Where a robot's upper arm leaves its shoulder housing, a ring of eight countersunk screws shows. Please design one half of a cover for it; a mirrored half closes the other side.

Datum: the point where the housing's axis and the arm tube's axis cross at right angles. The cast housing is a painted barrel, radius 78 mm. On the tube's side its PA12 cap takes over about 61 mm from the datum and carries on the same shape, narrowing to about 70 mm at 71 mm. The cap lifts off along the housing's axis, once the cover is off. A Ø100 stub leaves the cast housing and the Ø100 tube carries on from 96 mm. The screws sit at 110 mm. An M3 thread in the tube, 124 mm out and 6 mm to your side of the middle plane, faces the cap and runs parallel to the housing's axis.

Stay within 80 mm of the tube's axis and 150 mm of the housing's. It only takes knocks and wiping. The cover must come off for service. 50 a year.

Nothing loads this half, but its edge must follow a tapering barrel. Laser-sintered PA12 makes that edge without a mould and can be painted to match.

The shell is 2.5 mm thick with an outer radius of 71.5 mm. From 116 mm outward it tapers to 60 mm and closes on the tube at 138 mm, well past the screws. Only the block under the screw rests on the tube; the end wall clears it by 0.1 mm. The half clears the barrel and its cap by 0.6 mm and the middle plane by 0.2 mm. The cast skin varies most, so it gets the largest gap.

Where the shell runs out on the barrel its outer edge is rounded to 0.7 mm, because a sharp printed edge would chip.

One M3 screw holds it. A solid block inside the shell carries the head about 4 mm above the tube, at the bottom of a Ø6.2 well, so the screw pulls on solid material and not on the thin skin.

The part in build123d (millimetres):

```python
"""Shoulder collar left. z runs along the housing's axis toward its cap, x along the tube; the brief's datum lies at z = 94."""

import math
from dataclasses import dataclass
from functools import cache
from typing import NamedTuple
from build123d import *

PITCH = {2.5: 0.45, 3: 0.5, 4: 0.7, 5: 0.8, 6: 1, 8: 1.25, 10: 1.5, 12: 1, 20: 1.5}  # M12 and M20 are fine socket threads
TAP_DRILL = {2.5: 2.05, 3: 2.5, 4: 3.3, 5: 4.2, 6: 5, 8: 6.8, 10: 8.5, 12: 11, 20: 18.5}
CLEAR = {2.5: 2.9, 3: 3.4, 4: 4.5, 5: 5.5, 6: 6.6, 8: 9, 10: 11}  # ISO 273 medium
HEAD = {2.5: 4.5, 3: 5.5, 4: 7, 5: 8.5, 6: 10, 8: 13, 10: 16}  # ISO 4762
UP, DOWN = Location(), Rot(180, 0, 0)
GAP = 1  # between a housing's mouth and the link that it turns against
STOCK = 6  # the skins run this far past their machined faces
PILOT_HEIGHT = 2
HUB_SHOULDER = 2
CUP_CLEAR = 1.5
SHIELD_RIB = 1
CODE_TOP = 7
READ_GAP = 1
COVER_FLOOR = 4
BOARD_SPACER = 4
BOARD = 1.6


@dataclass(frozen=True)
class Size:
    """One of the three sizes of joint. z runs from the face of the link that it turns against, back into its housing."""

    name: str
    gear: int  # strain wave gear, cup type: size, ratio, then the maker's mounting sizes
    ratio: int
    ring: tuple  # rigid ring: outside, width, spigot, bolt circle, thread
    cup: tuple  # outside, boss face to rigid ring, boss, bore, bolt circle, thread
    roller: tuple  # crossed roller bearing: bore, outside, width
    mount: tuple  # gear case: outside, flange behind the bearing, nose, bolt circle, thread, screws of the sensor's rim, screw length
    retainer: tuple  # retaining ring: bore, thickness under the screws, screws, material
    sensor: tuple  # outside, rim, web and hub heights, pilot, bolt circle, screw length
    spokes: tuple  # hub radius, window radius, width and thickness of a web, corner radius, width of a rib
    flange: tuple  # output flange: outside, thickness, depth of its radial screws under the link's face, their thread and length
    ball: tuple  # rotor bearings: number, bore, outside, width, inner ring's outside
    code_ball: tuple  # the bearing of the output's code disc, likewise
    seals: tuple  # bore, outside, width: on the sensor's rim, on the wave generator's hub, on the hollow shaft
    motor: tuple  # stator outside and length, rotor outside, bore and length
    shaft: tuple  # hollow shaft: outside and bore; rotor shaft: bore and depth of its flats
    brake: tuple  # outside, height, disc, bolt circle, thread, screw length
    board: tuple  # drive board: outside, bolt circle
    dowel: tuple  # through cup, hub and sensor: diameter, length, radius
    nut: int  # thickness of the ring nut
    hub_screw: int
    spline_screw: int
    motor_screw: int
    shoulder: int  # length of the housing's threaded shoulder
    phases: float  # diameter of each of the three phase wires

    centre = property(lambda s: min(s.cup[3], s.shaft[0] + 3))  # the sensor's bore
    roller_z = property(lambda s: s.sensor[3] + 1 + s.nut)
    retainer_z = property(lambda s: s.roller_z - s.retainer[1])
    roller_end = property(lambda s: s.roller_z + s.roller[2])
    shoulder_z = property(lambda s: s.roller_end + s.mount[1])
    cup_z = property(lambda s: s.roller_end + HUB_SHOULDER)
    ring_z = property(lambda s: s.cup_z + s.cup[1])
    ring_end = property(lambda s: s.ring_z + s.ring[1])
    front_ball_z = property(lambda s: s.ring_end + CUP_CLEAR + s.seals[1][2] + SHIELD_RIB)
    front_ball_end = property(lambda s: s.front_ball_z + s.ball[3])
    stator_z = property(lambda s: s.front_ball_end + 1)
    stator_end = property(lambda s: s.stator_z + s.motor[1])
    rotor_z = property(lambda s: s.stator_z + (s.motor[1] - s.motor[4]) / 2)
    rear_ball_z = property(lambda s: s.stator_end + 2)
    brake_z = property(lambda s: s.rear_ball_z + s.ball[3] + 2.5)
    brake_end = property(lambda s: s.brake_z + s.brake[1])
    reader_z = property(lambda s: s.brake_end + CODE_TOP + READ_GAP)
    floor_z = property(lambda s: s.reader_z + BOARD)
    cover_end = property(lambda s: s.floor_z + COVER_FLOOR)
    cover_bore = property(lambda s: s.brake[0] + 1)
    board_z = property(lambda s: s.cover_end + BOARD_SPACER)
    hollow_z = property(lambda s: s.sensor[3] + 1.5)
    hollow_end = property(lambda s: s.cover_end)
    tie_z = property(lambda s: s.brake_end - 2)
    web_z = property(lambda s: (s.sensor[2] - PILOT_HEIGHT - s.spokes[3]) / 2)  # the face that carries the gauges
    tail = property(lambda s: s.ball[1] - 0.2)  # both ends of the rotor shaft


LARGE = Size("Shoulder", gear=32, ratio=160, ring=(110, 14, 90, 100, 5), cup=(82, 28, 52, 26, 40, 8), roller=(80, 120, 16),
             mount=(140, 9, 109, 130, 5, 12, 40), retainer=(104, 5, 12, "aluminium 7075-T6"),
             sensor=(132, 8, 10, 11, 106, 121, 12), spokes=(28, 48, 10, 2, 3.2, 3.5), flange=(134, 12, 6.6, 5, 16),
             ball=(6805, 25, 37, 7, 28.8), code_ball=(6705, 25, 32, 4, 27.5), seals=((132, 140, 6), (28, 35, 4), (20, 26, 4)),
             motor=(85, 38, 54, 32, 28), shaft=(20, 17, 21, 0.5), brake=(83, 17, 66, 74, 4, 25), board=(80, 56), dowel=(5, 35, 22.5),
             nut=7, hub_screw=40, spline_screw=25, motor_screw=35, shoulder=16, phases=2)
MEDIUM = Size("Elbow", gear=25, ratio=120, ring=(85, 10, 67, 75, 4), cup=(64, 24, 40, 20, 30, 6), roller=(60, 90, 13),
              mount=(106, 9, 84, 98, 4, 12, 35), retainer=(78, 4, 12, "aluminium 7075-T6"),
              sensor=(100, 6, 8, 9, 80, 91, 10), spokes=(21, 36, 8, 1.5, 2.7, 2.5), flange=(102, 10, 5.3, 4, 16),
              ball=(6804, 20, 32, 7, 23.8), code_ball=(6704, 20, 27, 4, 22.5), seals=((100, 106, 5), (24, 32, 4), (16, 22, 3)),
              motor=(60, 36, 36, 26, 28), shaft=(16, 14, 17, 0.5), brake=(62, 17, 46, 52, 3, 25), board=(80, 56), dowel=(4, 30, 17),
              nut=5, hub_screw=35, spline_screw=20, motor_screw=30, shoulder=14, phases=1.8)


@dataclass(frozen=True)
class Housing:
    """A barrel along z with a branch along x, closed by a cap on a slanted seam."""

    name: str
    size: Size
    skin: tuple  # (z, radius) from the mouth to the cap's top
    wall: float
    branch_z: float
    branch: tuple  # (x, radius) out to the branch's face
    blend: float
    seam: tuple  # height on the axis, slope in degrees
    carries: object  # a joint size, "tube" or "forearm"
    tongue: tuple = ()  # the cap's U-shaped recess: lowest z, half width
    dish: tuple = ()  # the cap's round end: radius of its groove and of its dish
    cover: tuple = ()  # the shroud over the branch's screws: x and z of its edges, radius between them, radius of its seat

    face = property(lambda h: h.branch[-1][0])
    top = property(lambda h: h.skin[-1][0])


SHOULDER_HOUSING = Housing("Shoulder", LARGE, ((GAP, 75), (35, 77), (75, 78), (120, 77.5), (150, 74), (180, 65), (200, 54), (213, 42)), 4.5,
                           94, ((0, 50), (96, 50)), 6, (128, 20), "tube", dish=(38, 30))
ELBOW_HOUSING = Housing("Elbow", MEDIUM, ((GAP, 60), (35, 62), (75, 63), (115, 63), (145, 61), (172, 54.5), (190, 46), (202, 36)), 4,
                        98, ((0, 50), (78, 50)), 4, (132, 22), "tube", dish=(32, 25))
TUBE = 100
COLLARS = {SHOULDER_HOUSING: (138, 71.5, 116, 60, 1), ELBOW_HOUSING: (116, 58, 106, 54.5, -1)}  # end, radius, start of chamfer, end radius, side of screws
COLLAR_WALL, COLLAR_GAP, COLLAR_SCREW, COLLAR_SCREW_AT, COLLAR_GRIP = 2.5, 0.2, (3, 8), (14, 6), 4
COLLAR_NOSE = 0.7  # radius of the edge that runs out on the barrel, so that it ends 1.4 thick


def chamfered(points):
    """Corners of an outline; a third number on a corner is its chamfer."""
    out = []
    for before, corner, after in zip(points[-1:] + points[:-1], points, points[1:] + points[:1]):
        if len(corner) == 2:
            out.append(corner)
            continue
        for other in (before, after):
            share = corner[2] / math.dist(corner[:2], other[:2])
            out.append(tuple(c + (o - c) * share for c, o in zip(corner[:2], other)))
    return out


def outline(points, plane=Plane.XZ, radius=0):
    """A closed sketch through the points; on Plane.XZ they are (radius, z) of a turned piece."""
    with BuildSketch(plane) as sketch:
        with BuildLine():
            Polyline(chamfered(list(points)), close=True)
        make_face()
        if radius:
            fillet(sketch.vertices(), radius)
    return sketch.sketch


class Holes(NamedTuple):
    """A row of like holes."""

    places: list
    d: float
    depth: float
    kind: str = "drill"  # drill, tap, ream, or bore for a flat bottom
    blind: bool = False
    sink: float = 0  # countersink's diameter
    above: float = 0  # how far the hole starts above its place, on a curved face
    point: float = 140  # the drill's angle

    @property
    def drilled(self):
        """Depth of the drill's full diameter: deeper than a blind thread or reamed seat."""
        return self.depth + self.blind * {"tap": 2 * PITCH.get(self.d, 0), "ream": 0.8}.get(self.kind, 0)

    @property
    def drill(self):
        return TAP_DRILL[self.d] if self.kind == "tap" else round(self.d - 0.2, 1) if self.kind == "ream" else self.d


def bore(*rows):
    """Cuts rows of holes in the part that is being built."""
    for row in rows:
        r, core = row.d / 2, row.drill / 2
        mouth = [(row.sink / 2 + row.above, row.above), (r, r - row.sink / 2)] if row.sink else [(r, row.above)]
        foot = [(core, -row.depth), (core, -row.drilled)] if row.drilled > row.depth else []
        tip = core * math.tan(math.radians(90 - row.point / 2)) * (row.blind and row.kind != "bore")
        points = list(dict.fromkeys([(0, row.above), *mouth, (r, -row.depth), *foot, (0, -row.drilled - tip)]))
        with BuildPart(mode=Mode.PRIVATE) as tool:
            revolve(outline(points), Axis.Z)
        with Locations(*row.places):
            add(tool.part, mode=Mode.SUBTRACT)


def inset(rows, wall):
    """(place, radius) rows moved inward by a wall."""
    near = [(rows[max(k - 1, 0)], rows[min(k + 1, len(rows) - 1)]) for k in range(len(rows))]
    return [(at, r - wall * math.hypot(1, (b[1] - a[1]) / (b[0] - a[0]))) for (at, r), (a, b) in zip(rows, near)]


def swept_outline(rows, plane):
    """The half section of a round body through (place, radius) rows, on a plane whose y is the body's axis."""
    with BuildSketch(plane) as sketch:
        with BuildLine():
            points = [(r, at) for at, r in rows]
            Line(*points) if len(rows) == 2 else Spline(*points)
            Polyline(points[-1], (0, rows[-1][0]), (0, rows[0][0]), points[0])
        make_face()
    return sketch.sketch


BARREL_PLANE = Plane(origin=(0, 0, 0), x_dir=(0, 1, 0), z_dir=(1, 0, 0)).rotated((0, 0, 90))


def branch_plane(h):
    return Plane(origin=(0, 0, h.branch_z), x_dir=(0, 0, -1), z_dir=(0, -1, 0))


def branch_axis(h):
    return Axis((0, 0, h.branch_z), (1, 0, 0))


@cache
def barrel(h, wall=0.0, top=None):
    rows = inset([(GAP - STOCK, h.skin[0][1] - 0.3), *h.skin[1:]], wall)
    with BuildPart() as body:
        revolve(swept_outline(rows, BARREL_PLANE), Axis.Z)
        if top:
            split(bisect_by=Plane.XY.offset(top), keep=Keep.BOTTOM)
    return body.part


def collar_screw_place(h, side):
    """Where a collar half's screw bears, in the housing's frame."""
    end, way = COLLARS[h][0], COLLARS[h][4]
    return Pos(end - COLLAR_SCREW_AT[0], side * COLLAR_SCREW_AT[1], h.branch_z + way * (TUBE / 2 + COLLAR_GRIP)) * (UP if way > 0 else DOWN)


h = SHOULDER_HOUSING
side = 1

end, radius, knee, tip, way = COLLARS[h]
with BuildPart() as collar:
    revolve(outline([(radius, 0), (radius, knee), (tip, end - 1.5), (tip - 2, end), (TUBE / 2 + 0.1, end), (TUBE / 2 + 0.1, end - COLLAR_WALL),
                     (tip - COLLAR_WALL - 0.5, end - COLLAR_WALL), (radius - COLLAR_WALL, knee - 0.7), (radius - COLLAR_WALL, 0)], branch_plane(h)), branch_axis(h))
    with BuildPart():
        revolve(outline([(TUBE / 2, end - 24), (radius - 1, end - 24), (radius - 1, knee - 0.5), (tip - 1, end - 2), (TUBE / 2, end - 2)], branch_plane(h)), branch_axis(h))
        with Locations((end, 0, h.branch_z + way * radius)):
            Box(50, 26, 60, mode=Mode.INTERSECT)
    add(barrel(h, -0.6), mode=Mode.SUBTRACT)
    split(bisect_by=Plane.XZ.offset(-COLLAR_GAP), keep=Keep.BOTTOM)
    skin = collar.faces().filter_by(GeomType.CYLINDER).sort_by(SortBy.AREA)[-1]
    fillet(skin.edges().filter_by(GeomType.BSPLINE), COLLAR_NOSE)
    at = collar_screw_place(h, 1)
    bore(Holes([at], CLEAR[COLLAR_SCREW[0]], COLLAR_GRIP + 2), Holes([at * Pos(0, 0, 25)], HEAD[COLLAR_SCREW[0]] + 0.7, 25, "bore", True))
    if side < 0:
        mirror(about=Plane.XZ, mode=Mode.REPLACE)

result = collar.part
```
